Two circuit boards lie flat on the plastic deck of a pupil-built robot car. The deck is acrylic sheet and comes with its masking paper on. One common pad, used four times, fixes them and keeps them off the deck. No tools or screws for this step.

- Small board: 29 × 31 mm, one pad at its middle.
- Large board: 68.6 × 53.3 mm, three pads centred at (13, 40), (23.5, 14) and (54, 28) mm from one corner.
- A window in the deck under the large board must stay open: x 36.25 to 45.75, y 7 to 15.
- Solder tails stand up to 1.9 mm below the boards, and 1.4 mm over the pads.
- Nuts 2.4 mm high reach under the large board's edge, beside the pads.
- Pupils press plugs in from above with up to 20 N, on the small board as far as 13 and 11.5 mm from its middle.
- 20,000 pads a year.

Fixing without tools, over solder tails, points to double-sided foam tape: it sticks to both faces and gives way round the tails. On the deck it would hold only to the masking paper, which is made to peel off, so the paper must be peeled from the deck's top before the pads go on. A steel-rule die cuts it from the roll, cheap at 20,000 a year.

Thickness follows from what lies under the boards. The nuts need 2.4 mm, so 3 mm leaves 0.6 mm over them and at least 1.1 mm under the tails.

The pad is a 24 mm square. The window limits it: the pad centred at x = 23.5 ends at 35.5, 0.75 mm short of the opening, and a 26 mm pad would cover its edge. On the small board it leaves 2.5 and 3.5 mm to the edges. A square can be stuck on any way round.

A 20 N push on the small board is 20 / 576 = 0.035 N/mm² on average. The outermost plugs press by the pad's corner, though. If the foam gives in proportion, that corner bears 0.035 × (1 + 6 × 13 / 24 + 6 × 11.5 / 24) = 0.25 N/mm², and the opposite one is pulled with 0.18 N/mm². How far the foam gives, and whether it stays stuck, is to be tested with the push at such a plug. Corners have a 1 mm radius.

CAD program (build123d, mm):

```python
"""Foam pad."""

from build123d import *

PAD_T = 3
PAD_W, PAD_R = 24, 1

with BuildPart() as pad:
    with BuildSketch():
        RectangleRounded(PAD_W, PAD_W, PAD_R)
    extrude(amount=PAD_T)

result = pad.part
```
